- Carries a rope pulley above a sliding pane's guide and stops the pane at the top. It serves a clean bench's front right and rear left corners.
- Datum: guide top (z = 0); u outward from the chamber's side face, v inward from the long outer wall.
- The side wall's outer face is at u = 1.2 mm, from v = 37 mm inward. It has upright slots for M4 screws at (v, z) = (75, 73.5), (115, 73.5) and (115, 35.5) mm.
- Pulley: 54 mm rim, 12 mm wide, on an M8 stud at v = 42.5, z = 64.5 mm; middle at u = 24 mm. A slack 2 mm rope must stay in its groove.
- The rope to the pane drops at u = 24, v = 17.5 mm. The pane's clamp comes up there against a 4 mm buffer under z = 0.
- The rope's other end drops at u = 24, v = 67.5 mm to a 5 kg counterweight, which rises to z = -5 mm, and its rope fitting to z = 19 mm.
- Room: u to 47.5, v 0 to 134, z to 99.3 mm; above z = 86.5 mm, where the roof's lip hangs, only u to 46 and v from 2.7 mm.
- Loads: 100 N on the pulley, and jerks at the stops.
- Indoors, 10 to 35 °C; 800 a year.

One folded plate does three jobs: its web holds the axle, its foot stops the pane and its hood keeps the rope in. It is 4.76 mm S235, laser-cut, folded, drilled and zinc plated.

The foot lies on the guide and is 37 mm wide. The pane's clamp strikes it 18 mm from the web. For each 100 N of blow that is 1.8 N m, or 13 MPa in this plate. In 1.2 mm sheet it would be about 200 MPa, and the blows are jerks. The thickness also gives the M4 threads nearly seven turns, so no nuts are needed behind the wall.

The hood passes 1.2 mm above the pulley's rim. A 2 mm rope cannot get through that gap. Its top is 1.8 mm below the roof.

A 5 mm slot in the foot is open at the outer edge, so a rope with its end fittings already on can be slid in sideways. The web runs on to v = 125 mm to reach the three screws, clear of the pulley.

The model, in CadQuery:

```python
"""Pulley bracket."""

import cadquery as cq

T, T_TOP, T_PLATE = 1.21, 1.52, 4.76  # stock sheet: 18 and 16 gauge, 3/16 inch
BEND_R = 5  # inside radius
WORK_Z = 890
BEARER_Z = WORK_Z - T_TOP
JAMB = 37
GLASS_V = 17.5
SASH_H = 560
TRAVEL = 310
BUFFER_T, SILL_T = 4, 6
SHUT_Z = BEARER_Z + SILL_T
PULLEY_PITCH = 50
PULLEY_RIM = 54
PULLEY_Z = 1849
AXLE_D = 8
SPACER_L = 15
BEARING_FACE = 3  # from the rope's plane to the spacer
ROPE_U = T + T_PLATE + SPACER_L + BEARING_FACE
PULLEY_V = GLASS_V + PULLEY_PITCH / 2
CLAMP_RISE = 16
STOP_Z = SHUT_Z + TRAVEL + SASH_H + CLAMP_RISE + BUFFER_T  # top of the guides
AXLE_HOLE = (PULLEY_V, PULLEY_Z - STOP_Z, AXLE_D)  # for a clinch stud, which bears the weight's jerk when the sash meets a stop
BRACKET_SCREWS = [(75, 1858), (115, 1858), (115, 1820)]  # (v, z)


def folded(end, corner, reach, length):
    """Plate bent from the web, which runs from z = end to the outside corner, out to u = reach."""
    inner_u = T + T_PLATE
    inner_z = corner + T_PLATE if end > corner else corner - T_PLATE
    return (
        cq.Workplane("XZ")
        .polyline([
            (T, end), (T, corner), (reach, corner),
            (reach, inner_z), (inner_u, inner_z), (inner_u, end),
        ])
        .close()
        .extrude(length / 2, both=True)
        .edges(cq.selectors.NearestToPointSelector((T, 0, corner)))
        .fillet(BEND_R + T_PLATE)
        .edges(cq.selectors.NearestToPointSelector((inner_u, 0, inner_z)))
        .fillet(BEND_R)
    )


def make_bracket_blank():
    """For the front right corner, in u and v; z = 0 is the guide's top. Its foot stops the sash; its hood keeps a slack rope in the groove."""
    hood = PULLEY_Z + PULLEY_RIM / 2 + T_PLATE + 1.2 - STOP_Z
    low, top = 20, PULLEY_Z + 20 - STOP_Z
    v0, v1, v2 = 1, JAMB + 1, 125
    foot_plate = folded(top, 0, 46.5, v1 - v0).translate((0, (v0 + v1) / 2, 0))
    hood_plate = folded(low, hood, ROPE_U + 12, 36).translate((0, PULLEY_V, 0))
    web = (
        cq.Workplane("YZ", origin=(T, 0, 0))
        .moveTo(v1, low)
        .rect(v2 - v1, top - low, centered=False)
        .extrude(T_PLATE)
    )
    slot = (
        cq.Workplane("XY")
        .center(ROPE_U + 15, GLASS_V)
        .slot2D(30 + 5, 5)  # passes the rope
        .extrude(T_PLATE)
    )
    return foot_plate.union(hood_plate).union(web).cut(slot)


def bracket_threads():
    return [(v, z - STOP_Z, 4) for v, z in BRACKET_SCREWS]


bracket = make_bracket_blank()
for v, z, d in AXLE_HOLE, *bracket_threads():
    bracket = bracket.cut(
        cq.Workplane("YZ", origin=(T, 0, 0))
        .moveTo(v, z)
        .circle(d / 2)
        .extrude(2 * T_PLATE, both=True)
    )

result = bracket
```
